Outer body of a hotel robot, white, 2,000 a year. Heights are from the floor, plan positions from the centre, front at −y.

It stands on the edge of a 3 mm floor plate, top at 283, an oval 370 × 453 mm cut straight at y ±188. Its upper edge, at 805, meets a black cap's oval of 315 × 368 mm. The front is open from 445 upward, 250 mm wide, for a door frame bonded behind the edge. Inside, the door sweeps a radius of 166 mm about (0, −20), up to a height of 779.

A fan at x 36 and a loudspeaker at x −36, both at height 334, breathe and sound through the front; air leaves at the rear. A plate with its top at 794 offers M4 threads at (±134, −10) and (±88, 95); it may locate the shell but not carry it. Each M4 screw clamps a steel spacer, 6 mm across and 7.5 mm long, onto this plate; a sponge rubber washer under the spacer's 14 mm flange presses softly on the shell. Two people lift the whole robot, 38 kg, by this shell, through 50 mm square steel pads bonded inside at each side, just above the floor plate.

One deep moulding gives the curved skin, grille, vents and screw wells without seams, and 2,000 a year pays for its mould. PC-ABS is tough enough for luggage knocks. Lifting puts 187 N on each 50 × 50 mm pad, 0.07 MPa in the bond.

The wall is 3.5 mm. The body tapers from 374 × 458 mm at its foot to 352 × 408 at the shoulder, so the sides have 1.3 degrees of draft and the ends about 3. At the door's top, where the shoulder already curves in, the inside still clears the sweep by 3 mm.

Along both sides the foot is thinned to 1.6 mm, and the step so formed sits on the floor plate. The four wells at the top end at 796, 2 mm above the plate there, with 6.6 mm holes, so a shell 531 mm tall may vary in height without lifting off its seat.

The front has 106 small round holes in four staggered rows; the rear has twelve slots of 4 × 44 mm. Slides in the mould form both.

The part in CadQuery (millimetres):

```python
"""Body shell."""

import math
import cadquery as cq

WALL = 3
THIN_WALL = 2.5
BODY_WALL = 3.5
DRAFT = 1.5
PAN_Z = 268
SKIRT, FLOOR_END = 1.6, 188  # the body shell's wall beside the body floor, on whose edge it stands
BODY_Z, BODY_TOP, SHOULDER_Z, SHOULDER = 274, 805, 757, (32, 54)
BODY_LOW, BODY_HIGH = (187, 229, 2.8), (176, 204, 2.55)
U_HALF, U_Z, U_CORNER, U_FLARE, U_DRAFT = 125, 445, 40, 14, 0.9
GRILLE_Z, GRILLE_D, GRILLE_PITCH, GRILLE_COUNT = 334, 2.5, (9, 7), (27, 4)
VENT_Z, VENT, VENT_PITCH, VENT_COUNT = 334, (4, 44), 10, 12  # air outlet at the rear
COVER_TOP = 809
LID_TOP = 817
LID_Y = -10
PLATE_T = 3
FLOOR_Z, TOP_PLATE_Z = 280, 791
FLOOR_TOP, TOP_PLATE_TOP = (z + PLATE_T for z in (FLOOR_Z, TOP_PLATE_Z))
SHELL_FLOAT = 2
SHELL_WELL = 20
WELL_Z = TOP_PLATE_TOP + SHELL_FLOAT
SHELL_SCREWS = [(-134, -10), (134, -10), (-88, 95), (88, 95)]
CLEAR = {3: 3.4, 4: 4.5, 5: 5.5, 6: 6.6, 8: 9}  # clearance holes
REAR = (0, 1, 0)


def lean(height, angle=DRAFT):
    return abs(height) * math.tan(math.radians(angle))


def wells(points, floor, top, inset, d):
    """Cups that sink screws to the plate below; with an inset, the room in them."""
    radius, height = d / 2 - inset, top - floor - inset
    return cq.Compound.makeCompound(
        [cq.Solid.makeCone(radius, radius + lean(height), height, cq.Vector(x, y, floor + inset)) for x, y in points]
    )


def plan(z, size, inset=0):
    """The rounded oblong that all shells follow."""
    a, b, full = size
    points = []
    for k in range(32):
        s, c = math.sin(k * math.pi / 16), math.cos(k * math.pi / 16)
        reach = (abs(s) ** full + abs(c) ** full) ** (-1 / full)
        points.append(cq.Vector(-(a - inset) * reach * s, (b - inset) * reach * c, z))
    return cq.Wire.assembleEdges([cq.Edge.makeSpline(points, periodic=True, parameters=list(range(33)))])


def blend(low, high, share):
    return tuple(p + (q - p) * share for p, q in zip(low, high))


def body_plan(z):
    return blend(BODY_LOW, BODY_HIGH, (z - BODY_Z) / (SHOULDER_Z - BODY_Z))


def by_height(solid):
    return sorted(solid.Faces(), key=lambda f: f.Center().z)


def shouldered(bottom, start, shoulder, top, wall):
    """A tapering body that rounds over from start to top, wall inside the skin."""
    wide, high = shoulder[0] - wall, shoulder[1] - wall
    last = math.asin((top - start) / high)
    rows = [(bottom, wall)] + [
        (start + high * math.sin(last * k / 5), shoulder[0] - wide * math.cos(last * k / 5)) for k in range(6)
    ]
    wires = [plan(z, body_plan(z), inset) for z, inset in rows]
    lower = by_height(cq.Solid.makeLoft(wires[:2], True))[:2]
    upper = by_height(cq.Solid.makeLoft(wires[1:]))[1:]
    return cq.Workplane(obj=cq.Solid.makeSolid(cq.Shell.makeShell(lower + upper)))


def floor_seat():
    """The rebate along both sides of the body shell's foot."""
    foot = cq.Solid.makeLoft([plan(z, body_plan(z), SKIRT) for z in (PAN_Z, FLOOR_TOP)], True)
    block = (
        cq.Workplane("XY", origin=(0, 0, PAN_Z))
        .rect(2 * BODY_LOW[0], 2 * (FLOOR_END + 1))
        .extrude(FLOOR_TOP - PAN_Z, taper=DRAFT)
    )
    return cq.Workplane(obj=foot).intersect(block)


def u_cut():
    """The door's U; its top corners flare into the shell's upper edge."""
    high = U_HALF + lean(BODY_TOP - U_Z, U_DRAFT)
    side = [(U_HALF, U_Z), (high, BODY_TOP), (200, BODY_TOP), (200, LID_TOP)]
    return (
        cq.Workplane("XZ", origin=(0, -260, 0))
        .polyline(side + [(-x, z) for x, z in side[::-1]])
        .close()
        .extrude(-210)
        .edges("|Y and <Z")
        .fillet(U_CORNER)
        .edges("|Y")
        .filter(lambda e: abs(abs(e.Center().x) - high) < 0.01)
        .fillet(U_FLARE)
    )


def above_shell():
    """All that lies above the white shell's upper edge, or in its U."""
    top = cq.Workplane("XY", origin=(-200, -50, BODY_TOP)).box(400, 310, LID_TOP - BODY_TOP, centered=False)
    return u_cut().union(top)


def grille_pins():
    columns, rows = GRILLE_COUNT
    spots = [
        ((i - (columns - 1 - j % 2) / 2) * GRILLE_PITCH[0], GRILLE_Z + (j - (rows - 1) / 2) * GRILLE_PITCH[1])
        for j in range(rows)
        for i in range(columns - j % 2)
    ]
    return cq.Compound.makeCompound(
        [
            cq.Solid.makeCone(GRILLE_D / 2 + 0.25, GRILLE_D / 2 - 0.35, 55, cq.Vector(x, -240, z), cq.Vector(*REAR))
            for x, z in spots
        ]
    )


def vent_slots():
    y_floor, y_mouth = 215, 240
    depth = y_mouth - y_floor
    w, h = (size + 2 * lean(depth) for size in VENT)
    return (
        cq.Workplane("XZ", origin=(0, y_mouth, VENT_Z))
        .rarray(VENT_PITCH, 1, VENT_COUNT, 1)
        .slot2D(h, w, 90)
        .extrude(depth, taper=DRAFT)
    )


def roof_opening():
    z = BODY_TOP - 2 * WALL
    front = (
        cq.Workplane("XY", origin=(0, -140, z))
        .rect(2 * U_HALF - 6, 230)
        .extrude(3 * WALL)
        .edges("|Z")
        .fillet(10)
    )
    return cq.Workplane("XY", origin=(0, LID_Y, z)).circle(118).extrude(3 * WALL).union(front)


body_skin = shouldered(BODY_Z, SHOULDER_Z, SHOULDER, COVER_TOP, 0)
body_room = shouldered(BODY_Z - WALL, SHOULDER_Z, SHOULDER, BODY_TOP - WALL, BODY_WALL)
screw_holes = cq.Workplane("XY", origin=(0, 0, WELL_Z)).pushPoints(SHELL_SCREWS).circle(CLEAR[6] / 2).extrude(WALL)

result = (
    body_skin
    .cut(body_room)
    .cut(floor_seat())
    .union(wells(SHELL_SCREWS, WELL_Z, BODY_TOP - 1, 0, SHELL_WELL))
    .cut(wells(SHELL_SCREWS, WELL_Z, BODY_TOP + 1, THIN_WALL, SHELL_WELL))
    .cut(screw_holes)
    .cut(above_shell().union(roof_opening()))
    .cut(grille_pins())
    .cut(vent_slots())
)
```
